A 39 kg spraying drone stands on two landing skids, each a loop in a plane that leans 32° from upright, and 600 are needed a year. Taking the point on the ground runner's axis midway between its two feet as datum and measuring in that plane, the ends enter 18.1 mm clamp bores, 24 mm deep: one ends 214 mm behind and 288 mm up, on a leg sloping 49°, the other 262 mm ahead at the same height, on a leg sloping 46°, and both legs rise toward the middle. Rubber feet 40 mm long with a 17.6 mm bore are pushed on 225 mm ahead and behind, each skid bears 190 N at rest and the knocks of landing, and rinse water that enters at the clamps has to get out.

One tube can be leg, runner and leg, so I bend the loop from 18 x 1.5 mm aluminium tube with no joint to crack or corrode. The bores and the feet set its diameter.

All three bends have a 60 mm centreline radius, so one die serves. The outside stretches by 9 / 60 = 15 %, which is too much for hardened 6061. The tube is bent in the T4 temper, solution treated and aged only at room temperature, which takes that stretch, and is aged to T6 in an oven afterwards. Annealed tube won't do, since ageing alone does not harden it.

The straight runner reaches 332 mm back and 317 mm forward, well past the feet. The front leg has a knee 143 mm up, where it turns down at 75°. Run straight down at 46° with the same bend, the loop would reach 467 mm ahead; with the knee it ends at 404 mm.

A 3 mm hole under the runner, near its middle, lets the rinse water out. It lies in the loop's plane, so that one skid serves both sides. The lean then puts it 32° round from the lowest point, and a film some 0.5 mm deep, about 1 ml, stays in the runner to dry.

The part in build123d (millimetres):

```python
"""Skid. Lies flat in the plane of its bends."""

import math
from build123d import *

def cos(degrees):
    return math.cos(math.radians(degrees))


def tan(degrees):
    return math.tan(math.radians(degrees))


def facing(at, way):
    """A place whose z points the given way."""
    return Plane(at, z_dir=way).location


def turned(outside, inside=()):
    """A body of revolution about z. Both profiles are (diameter, z), from the bottom up."""
    inside = inside or [(0, outside[0][1]), (0, outside[-1][1])]
    points = [(d / 2, z) for d, z in [*outside, *inside[::-1]]]
    with BuildPart() as body:
        with BuildSketch(Plane.XZ):
            with BuildLine():
                Polyline(*[p for p, q in zip(points, points[1:] + points[:1]) if p != q], close=True)
            make_face()
        revolve(axis=Axis.Z)
    return body.part


def drill_point(d):
    return d / 2 / tan(59)


def hole(at, way, d, depth, point=False):
    """Cuts a plain hole into the piece being built, from a point on its face."""
    add(facing(at, way) * turned([(d, 0), (d, depth), *([(0, depth + drill_point(d))] if point else [])]), mode=Mode.SUBTRACT)


SKID_D = 18
SKID_WALL = 1.5
SKID_R = 60
SKID_Z = 14
SPLAY = 32
LEG_TOP_Z = 258
LEG_TOP = (LEG_TOP_Z - SKID_Z) / cos(SPLAY)  # in the loop's plane
FRONT_SLOPE, REAR_SLOPE, TOE_SLOPE = 46, 49, 75
HEEL_X, TOE_X, KNEE_H = -332, 317, 143  # the ends of the straight runner; height of the front knee
SKID_DRAIN_D, SKID_DRAIN_AT = 3, (0, -SKID_D / 2, 0)  # under the runner, for the wash water that gets in at the sockets' slits


def skid_corners():
    heel = HEEL_X - SKID_R / tan(REAR_SLOPE / 2)
    toe = TOE_X + SKID_R * tan(TOE_SLOPE / 2)
    knee = toe + KNEE_H / tan(TOE_SLOPE)
    return [(heel + LEG_TOP / tan(REAR_SLOPE), LEG_TOP), (heel, 0), (toe, 0), (knee, KNEE_H), (knee - (LEG_TOP - KNEE_H) / tan(FRONT_SLOPE), LEG_TOP)]


with BuildPart() as skid:
    with BuildLine() as path:
        FilletPolyline(*skid_corners(), radius=SKID_R)
    with BuildSketch(Plane(path.line @ 0, z_dir=path.line % 0)):
        Circle(SKID_D / 2)
        Circle(SKID_D / 2 - SKID_WALL, mode=Mode.SUBTRACT)
    sweep()
    hole(SKID_DRAIN_AT, (0, 1, 0), SKID_DRAIN_D, 2 * SKID_WALL)

result = skid.part
```
